Where a landing leg is clamped under a drone's hub, the 3 mm floor plate needs stiffening, and the same bay needs closing. One piece should do both, 400 a year, outdoors in spray.

Take x along the bay from its centre, y up from the floor, z outward from a plane 318 mm from the hub's axis. Floor and roof plates are 79 mm apart and both rest on the piece. The floor has holes for M5 at x = ±72, z = -8; the roof has holes for M4 at x = ±55, z = -3.5. The leg clamp's M5 screw comes down through the floor at z = -13.9, at x = +7.1 in two bays and -7.1 in the other two. A landing pushes up there with 1 kN. The bay's side walls stand at x = ±87.3 at z = 0 and close in toward the hub at 22.5 degrees. A 2 mm cord leaves at x = 40, y = 46.75, through an eyelet for a 4.5 mm hole.

Between the floor screws, 1 kN in the middle gives 1,000 x 144 / 4 = 36 N m. A 100 mm strip of the 3 mm floor alone would see about 240 MPa from that. A channel 79 mm high hardly notices it, and its back closes the bay.

The section is constant, so it is an extrusion in 6061, mitre-sawn. The mill then faces both flanges to 79 mm, because the plates seat on them. The web is 2 mm thick; the flanges are 5 mm, to hold threads. The floor flange reaches in to z = -20 to take the clamp's screw; the roof flange carries only M4 threads and stops at -8.5. The channel opens inward, which leaves the outside smooth.

The ends are cut at 22.5 degrees and stay 1.2 mm off the side walls. Clamp holes at both +7.1 and -7.1 let one piece serve all four bays.

CAD program (CadQuery, mm):

```python
"""Gear girder."""

import math
import cadquery as cq

ARMS = 8
ARM_Z = 960
ARM_STEP = 360 / ARMS
FLOOR_Z = 922
ROOF_Z = 1001
COVER_APOTHEM = 318
COVER_T = 1.5
GIRDER_HALF, GIRDER_WEB, GIRDER_FLANGE, GIRDER_FOOT, GIRDER_HEAD = 86, 2, 5, 20, 8.5  # half the length at z = 0, the web's and the flanges' thickness, and how far the floor and roof flanges reach in from z = 0
GIRDER_FOOT_SCREW = (72, -8)
GIRDER_HEAD_SCREW = (55, -3.5)
CATCH_AT = (55, 8.75)
CORD_AT = (40, ARM_Z + CATCH_AT[1] - FLOOR_Z)
EYELET_HOLE = 4.5
HOOP_Y = 243
CLAMP_X = 210
CLAMP_SCREW_Y = 23
CLEAR = {3: 3.4, 4: 4.5, 5: 5.5, 6: 6.6, 8: 9}


def sin(degrees):
    return math.sin(math.radians(degrees))


def cos(degrees):
    return math.cos(math.radians(degrees))


def turned(point, angle):
    return point[0] * cos(angle) - point[1] * sin(angle), point[0] * sin(angle) + point[1] * cos(angle)


GIRDER_H, SADDLE_SCREW = ROOF_Z - FLOOR_Z, turned((CLAMP_X, HOOP_Y - CLAMP_SCREW_Y), -ARM_STEP)
GIRDER_FOOT_THREADS, GIRDER_HEAD_THREADS = ([(side * along, out) for side in (-1, 1)] for along, out in (GIRDER_FOOT_SCREW, GIRDER_HEAD_SCREW))
GIRDER_SADDLE_HOLES = [(side * SADDLE_SCREW[1], SADDLE_SCREW[0] - COVER_APOTHEM) for side in (-1, 1)]  # one for a left-hand bay, one for a right-hand one


def girder_channel(half):
    """A channel that opens inward; its back's outside lies at z = 1.5."""
    inside = COVER_T - GIRDER_WEB
    return (
        cq.Workplane("YZ", origin=(-half, 0, 0))
        .polyline([(0, COVER_T), (GIRDER_H, COVER_T), (GIRDER_H, -GIRDER_HEAD), (GIRDER_H - GIRDER_FLANGE, -GIRDER_HEAD), (GIRDER_H - GIRDER_FLANGE, inside),
                   (GIRDER_FLANGE, inside), (GIRDER_FLANGE, -GIRDER_FOOT), (0, -GIRDER_FOOT)])
        .close()
        .extrude(2 * half)
        .edges(cq.selectors.NearestToPointSelector((0, GIRDER_H - GIRDER_FLANGE, inside)))
        .fillet(0.8)
        .edges(cq.selectors.NearestToPointSelector((0, GIRDER_FLANGE, inside)))
        .fillet(2)
    )


def half_at(z):
    return GIRDER_HALF + z * sin(ARM_STEP / 2) / cos(ARM_STEP / 2)


# the ends follow the bay's side walls
low, high = -GIRDER_FOOT - 5, COVER_T + 5
bay = (
    cq.Workplane("XZ", origin=(0, -5, 0))
    .polyline([(-half_at(low), low), (half_at(low), low), (half_at(high), high), (-half_at(high), high)])
    .close()
    .extrude(-(GIRDER_H + 10))
)

floor = cq.Workplane("XZ")
roof = cq.Workplane("XZ", origin=(0, GIRDER_H, 0))
back = cq.Workplane("XY", origin=(0, 0, COVER_T))

girder = (
    girder_channel(GIRDER_HALF + 5)
    .intersect(bay)
    .cut(floor.pushPoints(GIRDER_FOOT_THREADS).circle(5 / 2).extrude(-GIRDER_FLANGE))
    .cut(floor.pushPoints(GIRDER_SADDLE_HOLES).circle(CLEAR[5] / 2).extrude(-GIRDER_FLANGE))
    .cut(roof.pushPoints(GIRDER_HEAD_THREADS).circle(4 / 2).extrude(GIRDER_FLANGE))
    .cut(back.pushPoints([CORD_AT]).circle(EYELET_HOLE / 2).extrude(-GIRDER_WEB))
)

result = girder
```
